Inside a robot's head, a lidar of 265 g and a stereo camera of 60 g have to keep their places to each other, and should go in as one unit put together on the bench; 40 a year. From the nodding axis, with x forward, z up and y to the left, the lidar hangs from a face centred on (47, 0, 157) that slopes 14 degrees down to the front, with M3 threads at ±24 mm along and ±18 mm across, and the camera's back lies at x = 96, z = 115 with M3 threads at y = ±18. The head offers a flat rib at y = 26, facing right, with pilot holes for 2.2 mm tapping screws at x, z = (26, 178) and (74, 173), and a hand may knock the lidar sideways with 50 N, about 45 mm below these.

Both sensors sit on one piece, so the tilt of their two faces to each other comes from the print and not from assembly. On its face, the play in the 3.4 mm screw holes still lets the lidar turn by 0.4 degrees either way and the camera by 0.6, so the two must be calibrated to each other once their screws are tight. PA12, sintered and left unpainted, is light and needs no tooling for 40 pieces.

The piece is a sloping plate, 52 mm wide and 4 mm thick, that turns down at the front into a tab for the camera. The lidar hangs under the plate and the camera stands before the tab. Their M3 screws pass through clearance holes and are reached while the unit is on the bench.

A web of 3 mm rises from the plate's left edge and lies flat against the rib, where two tapping screws hold it. They go in from the open right side of the head. A sideways knock bends this web: 50 × 45 / (58 × 3² / 6) = 26 MPa, against roughly 45 for the material.

The part in CadQuery (millimetres):

```python
"""Sensor bracket. Takes the lidar and the camera on the bench, and is then screwed to a rib under the crown."""

import math
import cadquery as cq

CLEAR = {2: 2.4, 2.5: 2.9, 3: 3.4, 4: 4.5, 5: 5.5, 6: 6.6, 8: 9}
LIDAR_AT = (47, 0, 157)
LIDAR_TILT = 14
LIDAR_SCREWS = [(x, y) for x in (24, -24) for y in (18, -18)]
EYES_AT = (96, 115)
EYE_SCREWS = [(18, 0), (-18, 0)]
SENSOR_HALF, SENSOR_PLATE, SENSOR_SCREWS = 26, 4, [(26, 178), (74, 173)]


def side(y=0):
    """Sketch axes x and z; it faces -y."""
    return cq.Workplane("XZ", origin=(0, y, 0))


def lidar_place():
    """It hangs upside down under the brow, and looks out through the open head."""
    tilt = math.radians(LIDAR_TILT)
    return cq.Plane(
        origin=LIDAR_AT,
        xDir=(math.cos(tilt), 0, -math.sin(tilt)),
        normal=(math.sin(tilt), 0, math.cos(tilt)),
    )


def under(u):
    return (u, base[1] - (u - base[0]) * math.tan(math.radians(LIDAR_TILT)))


def over(u):
    return (u, under(u)[1] + thick / math.cos(math.radians(LIDAR_TILT)))


(x, z), thick, base = EYES_AT, SENSOR_PLATE, LIDAR_AT[::2]

inner, outer = under(x - thick), over(x)
plate = (
    side(SENSOR_HALF)
    .polyline([under(17), inner, (x - thick, z - 8), (x, z - 8), outer, over(17)])
    .close()
    .extrude(2 * SENSOR_HALF)
    .edges(cq.selectors.NearestToPointSelector((inner[0], 0, inner[1])))
    .fillet(3)
    .edges(cq.selectors.NearestToPointSelector((outer[0], 0, outer[1])))
    .fillet(6)
)

rib = (
    side(SENSOR_HALF)
    .polyline([
        under(17),
        under(x - 8),
        (SENSOR_SCREWS[1][0] + 5, SENSOR_SCREWS[1][1] + 4),
        (SENSOR_SCREWS[0][0] - 5, SENSOR_SCREWS[0][1] + 5),
    ])
    .close()
    .extrude(3)
    .edges("|Y")
    .filter(lambda e: e.Center().z > SENSOR_SCREWS[1][1])
    .fillet(4)
)

lidar_holes = (
    cq.Workplane(lidar_place())
    .pushPoints(LIDAR_SCREWS)
    .circle(CLEAR[3] / 2)
    .extrude(thick + 0.5)
)
eye_holes = (
    cq.Workplane("YZ", origin=(x, 0, z))
    .pushPoints(EYE_SCREWS)
    .circle(CLEAR[3] / 2)
    .extrude(-(thick + 0.5))
)
rib_holes = side(SENSOR_HALF).pushPoints(SENSOR_SCREWS).circle(CLEAR[2] / 2).extrude(3)

bracket = plate.union(rib).cut(lidar_holes).cut(eye_holes).cut(rib_holes)

result = bracket
```
